Job: carry torque up from a bell-shaped wheel to the next wheel in a servo's gear train, while running on a fixed pin. Zero height is the top of the plastic boss that holds the pin.

- Pin: 1.99 mm, hardened, standing through the whole height.
- Bell wheel: its web lies from 0.2 to 2.0. It will get a hole to suit this part, entered from above.
- Driven wheel: 49 teeth, module 0.3, 20°, shift -0.4, from 2.5 to 4.5, centre distance 9.15 mm. The ratio is 49:12.
- A brass bush face at 4.9 limits the height.

At stall the teeth pass 0.155 N m, which is 86 N at the pitch circle; unloaded speed is about 790 rpm. The train is greased. Plan for 30,000 a year.

Twelve teeth of module 0.3 with a +0.4 shift match the driven wheel and thicken the roots. Round a 2 mm bore, 0.55 mm of steel remains below the teeth.

At 86 N, spread evenly over a 2 mm wide mesh, I estimate flank pressures near 1,750 MPa. At stall, though, the driven wheel's pin bends by about 2 mrad and crowds the load toward one end of the teeth, which then bears some 2,300 MPa. Case-hardened to 58 HRC, the flanks may bear 2,400, a thin margin, so the steel is 16MnCr5, case-hardened after hobbing.

The lower 1.95 mm is a stub: the same teeth cut down from 4.44 to 3.8 mm. It presses into a matching toothed hole in the bell's web, and the step rests on the web's top. The stub reaches 0.15 mm below the web, so the pinion, and not the bell, runs on the boss.

The whole part is 4.65 mm long in a 4.9 mm space, which leaves 0.25 mm of end play. Chamfers lead the stub into its wheel and the pin into the bore. Pressing closes the bore slightly, so it is honed to size afterwards.

The part in CadQuery (millimetres):

```python
"""Second pinion. It stands on z = 0, stub down, 0.05 above the boss that holds the pin.

HOOD_TOP (the top of that boss), BELL_TOP and TRAIN_TOP count from the underside of the servo's case.
"""

import math
import cadquery as cq

MESH_3 = (0.3, 12, 49, 2.0, 0.4, 0.02)  # module, pinion teeth, wheel teeth, wheel width, profile shift, backlash
PRESSURE_ANGLE = 20
PINION_BACKLASH = 0.01  # the rest comes off the wheel's teeth
HOOD_TOP = 31.1
GREASE_GAP = 0.05
TRAIN_TOP = 35.8
BELL_TOP = 33.1
SECOND_STUB_D = 3.8
STUB_LEAD = 0.2
BREAK = 0.1  # edge break of turned pieces
BORE_D, BORE_LEAD = 2, 0.15  # bore, honed to H6 once the stub is pressed into its wheel, and the chamfer where the pin enters


def tan(degrees):
    return math.tan(math.radians(degrees))


def tip_d(module, teeth, shift, *_):
    return module * (teeth + 2 + 2 * shift)


def root_d(module, teeth, shift, *_):
    return module * (teeth - 2.5 + 2 * shift)


def pinion_of(mesh):
    return mesh[0], mesh[1], mesh[4], PINION_BACKLASH


def teeth_outline(module, teeth, shift, backlash, outside=None):
    """Involute teeth, the first of them centred on +x."""
    angle = PRESSURE_ANGLE
    base_r = module * teeth / 2 * math.cos(math.radians(angle))
    root_r, tip_r = root_d(module, teeth, shift) / 2, (outside or tip_d(module, teeth, shift)) / 2
    start_r = max(root_r, base_r)

    def flank(r, side, tooth=0):
        pressure = math.acos(base_r / max(r, base_r))
        half = (math.pi / 2 + 2 * shift * tan(angle) - backlash / module) / teeth + tan(angle) - math.radians(angle) - math.tan(pressure) + pressure
        turn = 2 * math.pi * tooth / teeth + side * half
        return r * math.cos(turn), r * math.sin(turn)

    radii = [start_r + (tip_r - start_r) * share for share in (0, 0.15, 0.4, 0.7, 1)]
    outline = cq.Workplane("XY").moveTo(*flank(root_r, -1))
    for tooth in range(teeth):
        if start_r > root_r:
            outline = outline.lineTo(*flank(start_r, -1, tooth))
        outline = (
            outline.spline([flank(r, -1, tooth) for r in radii[1:]], includeCurrent=True)
            .threePointArc(flank(tip_r, 0, tooth), flank(tip_r, 1, tooth))
            .spline([flank(r, 1, tooth) for r in radii[-2::-1]], includeCurrent=True)
        )
        if start_r > root_r:
            outline = outline.lineTo(*flank(root_r, 1, tooth))
        outline = outline.threePointArc(flank(root_r, 0, tooth + 0.5), flank(root_r, -1, tooth + 1))
    return outline.close()


def led_bore(section):
    """A tube's section with a chamfer at the lower end of its bore."""
    r = section[0][0]
    return [(r + BORE_LEAD, 0), *section[1:], (r, BORE_LEAD)]


def stub_pinion_section(mesh, stub_d, stub_l, length):
    """Stub downward."""
    r, tip = BORE_D / 2, tip_d(*pinion_of(mesh)) / 2
    return [(r, 0), (stub_d / 2 - STUB_LEAD, 0), (stub_d / 2, STUB_LEAD), (stub_d / 2, stub_l), (tip, stub_l), (tip, length - BREAK), (tip - BREAK, length), (r, length)]


SECOND_PINION_Z = HOOD_TOP + GREASE_GAP


def second_pinion_section():
    return stub_pinion_section(MESH_3, SECOND_STUB_D, BELL_TOP - SECOND_PINION_Z, TRAIN_TOP - SECOND_PINION_Z)


mesh = MESH_3
section = second_pinion_section()

blank = cq.Workplane("XZ").polyline(led_bore(section)).close().revolve(360, (0, 0, 0), (0, 1, 0))

result = (
    teeth_outline(*pinion_of(mesh), outside=tip_d(*pinion_of(mesh)) + 0.02)
    .extrude(max(z for _, z in section))
    .intersect(blank)
)
```
